A hexacopter's centre frame needs a removable cover that keeps sun and rain off its electronics and lets satellite signals through, 120 times a year. Taking heights from the plane of the six 35 mm arm tubes, which leave at 60° steps, it is taped to six pads, 18 mm along the arm by 36 across, centred 214 mm out and 7 mm to the clockwise side, with the tape's top at 36.8 mm, and comes off with the pads' posts, whose screws are undone from under the frame; under it lie a star-shaped frame, 229 mm to its 49 mm wide tips and 181 mm to its flats, with its lowest face at −24 mm, and a 56 mm round receiver centred 86 mm ahead of the middle, with its top at 74 mm. The rear flat, 178 mm from the centre, carries two sockets with a button between them, 102 mm wide overall up to −5 mm, and a 24 mm wide display up to 15.5 mm, which must all stay open to view and touch.

At 120 a year a large injection mould is hard to justify, so I vacuum form the shell over one raised tool. ASA stands sunlight and passes the receiver's signals, which metal would block.

The skirt follows the star and drops to −25 mm, just past the frame's lowest face. It has 3° of draft so that it leaves the tool, and the corners are rounded by 5 mm at the tips and 14 mm in the hollows, where the sheet would otherwise thin or web. The wall is drawn at an even 1.2 mm; a bevelled deck and a faceted spine stiffen it. Forming stretches the sheet to about 1.8 times the area that the canopy covers, so it must start about 2.1 mm thick to average 1.2 mm, and the skirt comes out thinner than the roof.

The roof beside the spine, at 60 mm, would foul the receiver, so a hood rises over it, to 87 mm outside. After forming, a router cuts six arches, 41 mm wide, which leave 3 mm round each tube. They are open below, so the canopy drops straight on. A stepped notch, 104 and then 39 mm wide, frees the sockets, button and display. Its four inner corners are rounded by 3 mm, which a 6 mm cutter leaves and which still clears the sockets: sharp ones can't be cut by a router, and the thin shell would start to crack there.

CAD program (CadQuery, mm):

```python
"""Canopy."""

import cadquery as cq
from math import atan2, cos, hypot, radians, sin, tan

ARMS = range(6)
ARM_STEP = 60
CANOPY_WALL, CANOPY_DRAFT = 1.2, 3
SKIRT_Z, EAVES_Z, ROOF_Z = -25, 38, 60
POINT_TIP, POINT_ROOT = (232, 27), (196, 31)  # a point's corners: along its arm, and to each side
TIP_R, ROOT_R, EAVES_R = 5, 14, 3.5
ROOF_FOOT, ROOF_TOP = [(203, 22), (184, 37)], [(144, 25), (112, 52)]
CREASE_R = 12  # the spine's and the hood's facets lie this far outside the corners below, right half
SPINE = [(2, -136, 44), (64, 38, 44), (30, 100, 44), (3, -78, 71), (31, 42, 72), (2, 72, 75)]
HOOD = [(20, 24, 40), (66, 36, 40), (90, 118, 40), (30, 146, 40), (4, 74, 75), (32, 98, 75)]
ARCH_D = 41
PANEL_NOTCH, WINDOW_NOTCH = (104, -4), (39, 19)  # width, top
NOTCH_R = 3  # inner corners, as a 6 mm cutter leaves them
WALL_APOTHEM = 177


def turned(point, angle):
    return (point[0] * cos(radians(angle)) - point[1] * sin(radians(angle)), point[0] * sin(radians(angle)) + point[1] * cos(radians(angle)))


def star(half):
    """A six-pointed outline from the corners of half a point, listed from the tip inward."""
    one = [(x, -y) for x, y in reversed(half)] + list(half)
    return [turned(p, ARM_STEP * k) for k in ARMS for p in one]


def outline(points, z):
    """A closed wire through (x, y) points at height z."""
    return cq.Wire.makePolygon([cq.Vector(x, y, z) for x, y in points], close=True)


def point_corners(grow):
    """Tip and root of a canopy point, moved out by grow."""
    y = POINT_ROOT[1] + grow
    return [(POINT_TIP[0] + grow, POINT_TIP[1] + grow), (POINT_ROOT[0] + (grow - grow * sin(radians(30))) / cos(radians(30)), y)]


def convex_polyhedron(points):
    """The convex hull of the points, with one face per flat facet."""
    points = [cq.Vector(*p) for p in points]
    facets = {}
    for i, a in enumerate(points):
        for j, b in enumerate(points[:i]):
            for c in points[:j]:
                normal = (b - a).cross(c - a)
                if normal.Length < 1e-6:
                    continue
                normal = normal.normalized()
                heights = [(p - a).dot(normal) for p in points]
                if min(heights) > -1e-6 or max(heights) < 1e-6:
                    facets[tuple(n for n, h in enumerate(heights) if abs(h) < 1e-6)] = normal

    faces = []
    for corners, normal in facets.items():
        corners = [points[n] for n in corners]
        middle = sum(corners, cq.Vector(0, 0, 0)) * (1 / len(corners))
        u = (corners[0] - middle).normalized()
        v = normal.cross(u)
        corners.sort(key=lambda p: atan2((p - middle).dot(v), (p - middle).dot(u)))
        faces.append(cq.Face.makeFromWires(cq.Wire.makePolygon(corners, close=True)))
    return cq.Solid.makeSolid(cq.Shell.makeShell(faces))


def hump(half, wall):
    """A faceted swelling with rounded creases."""
    core = convex_polyhedron([(side * x, y, z) for x, y, z in half for side in (1, -1)])
    shells = cq.Workplane(obj=core).shell(CREASE_R - wall).val().Shells()
    outer = max(shells, key=lambda s: s.BoundingBox().DiagonalLength)
    return cq.Workplane(obj=cq.Solid.makeSolid(outer))


def canopy_body(wall=0.0, below=0.0):
    """The canopy as a solid: its outside, or with wall the room under it, which is also the forming tool."""
    low, top = SKIRT_Z - below, EAVES_Z - wall
    spread = lambda z: (EAVES_Z - z) * tan(radians(CANOPY_DRAFT)) - wall
    upright = lambda e: e.BoundingBox().zlen > 1
    reach = lambda e: hypot(e.Center().x, e.Center().y)
    middle = (POINT_TIP[0] + POINT_ROOT[0]) / 2 + 5

    skirt = cq.Solid.makeLoft([outline(star(point_corners(spread(z))), z) for z in (low, top)], True)
    roof = cq.Solid.makeLoft([outline(star(ROOF_FOOT), top), outline(star(ROOF_TOP), ROOF_Z - wall)], True)
    return (
        cq.Workplane(obj=skirt)
        .edges().filter(lambda e: upright(e) and reach(e) > middle).fillet(TIP_R - wall)
        .edges().filter(lambda e: upright(e) and reach(e) < middle).fillet(ROOT_R + wall)
        .faces(">Z").edges().fillet(EAVES_R - wall)
        .union(cq.Workplane(obj=roof))
        .union(hump(SPINE, wall))
        .union(hump(HOOD, wall))
    )


canopy = canopy_body().cut(canopy_body(CANOPY_WALL, 2))

arch = (
    cq.Workplane("YZ", origin=(POINT_TIP[0] - 8, 0, 0))
    .moveTo(-ARCH_D / 2, -30)
    .lineTo(-ARCH_D / 2, 0)
    .threePointArc((0, ARCH_D / 2), (ARCH_D / 2, 0))
    .lineTo(ARCH_D / 2, -30)
    .close()
    .extrude(20)
)
for k in ARMS:
    canopy = canopy.cut(arch.rotate((0, 0, 0), (0, 0, 1), ARM_STEP * k))

for width, top in (PANEL_NOTCH, WINDOW_NOTCH):
    notch = (
        cq.Workplane("XZ", origin=(0, -WALL_APOTHEM, 0))
        .center(0, top - 30)
        .rect(width, 60)
        .extrude(20)
        .edges("|Y")
        .fillet(NOTCH_R)
    )
    canopy = canopy.cut(notch)

result = canopy
```
